Design the larger gear of the third reduction stage in a prosthetic hand. The hand hangs at the end of the wearer's arm, so every gram counts.

- Pinion: module 0.5, 12 teeth, 20 degrees, shifted outward by 0.35, 7 mm wide, at 19.25 mm.
- Ratio: 65:12.
- Shaft: ground seat of 7.03 mm, 6 mm long, ending at a shoulder of 11 mm diameter. All torque passes this seat.
- Torque: 3.6 N m at full grip; 5.8 N m when a helper forces the hand open.
- Room: 34 mm diameter.
- Greased, reversing, no service in normal use.
- 400 a year.

Sixty-five teeth at module 0.5 meet the 12-tooth pinion at 19.25 mm, with this wheel shifted inward by the pinion's 0.35. The tips then measure 33.15 mm, inside the 34 mm. Forced open, the teeth carry 5.8 N m / 16.25 mm = 360 N. I make the wheel 6 mm wide, the full length of the seat, and hob it from 16MnCr5, case-hardened.

A solid disc would weigh about 36 g. Six holes of 6.5 mm on a 9.7 mm radius take out 9 g. They leave 2.5 mm under the teeth, 3.2 mm between holes and almost 3 mm round the bore, which the press fit needs.

A key would cut into that hub. The 7 mm bore is ground after hardening and pressed on with 0.03 mm, up to the shoulder; its grip should be proved by a torque test.

CAD program (FreeCAD, mm):

```python
"""Third wheel."""

import math
import FreeCAD as App
import Part
from FreeCAD import Vector

THIRD = (0.5, 12, 65)
SHIFT, BACKLASH = 0.35, 0.05  # pinions are shifted out, wheels in
THIRD_WHEEL_Y = (5.6, 11.6)
THIRD_SEAT_D = 7
THIRD_WINDOWS = (6.5, 9.7)
LEAD_IN = 0.3


def polar(r, angle):
    return Vector(r * math.cos(math.radians(angle)), r * math.sin(math.radians(angle)), 0)


def bores(holes, thickness, lead=LEAD_IN):
    """Through holes (place, diameter) in a flat piece, with a lead-in on both faces."""
    tools = []
    for at, d in holes:
        top = at + Vector(0, 0, thickness - lead)
        tools.append(Part.makeCylinder(d / 2, thickness, at))
        tools.append(Part.makeCone(d / 2 + lead, d / 2, lead, at))
        tools.append(Part.makeCone(d / 2, d / 2 + lead, lead, top))
    return tools


def spur(module, teeth, shift):
    """The face of an involute gear of 20 degrees, a tooth on +X."""
    pressure = math.radians(20)
    base, tip = module * teeth / 2 * math.cos(pressure), module * (teeth / 2 + 1 + shift)
    root = tip - 2.25 * module

    def half(r):
        roll = math.acos(base / max(r, base))
        return math.degrees((math.pi / 2 + 2 * shift * math.tan(pressure) - BACKLASH / module) / teeth + math.tan(pressure) - pressure - math.tan(roll) + roll)

    radii, edges = (max(root, base), (max(root, base) + tip) / 2, tip), []
    for a in (360 * k / teeth for k in range(teeth)):
        edges += [Part.Arc(*(polar(r, a + way * half(r)) for r in radii)).toShape() for way in (-1, 1)]
        edges.append(Part.Arc(*(polar(tip, a + way * half(tip)) for way in (-1, 0, 1))).toShape())
        edges.append(Part.Arc(*(polar(root, b) for b in (a + half(root), a + 180 / teeth, a + 360 / teeth - half(root)))).toShape())
        if root < base:
            edges += [Part.makeLine(polar(root, a + way * half(root)), polar(base, a + way * half(root))) for way in (-1, 1)]
    return Part.Face(Part.Wire(Part.sortEdges(edges)[0]))


def wheel_face(stage):
    return spur(stage[0], stage[2], -SHIFT)


def window_places(windows):
    return [polar(windows[1], 60 * k) for k in range(6)]


face = wheel_face(THIRD)
span = THIRD_WHEEL_Y
thickness = span[1] - span[0]
holes = [(Vector(0, 0, 0), THIRD_SEAT_D)]
windows = THIRD_WINDOWS

wheel = face.extrude(Vector(0, 0, thickness))
wheel = wheel.cut([Part.makeCylinder(windows[0] / 2, thickness, at) for at in window_places(windows)])
wheel = wheel.cut(bores(holes, thickness))

result = wheel
Part.show(result)
```
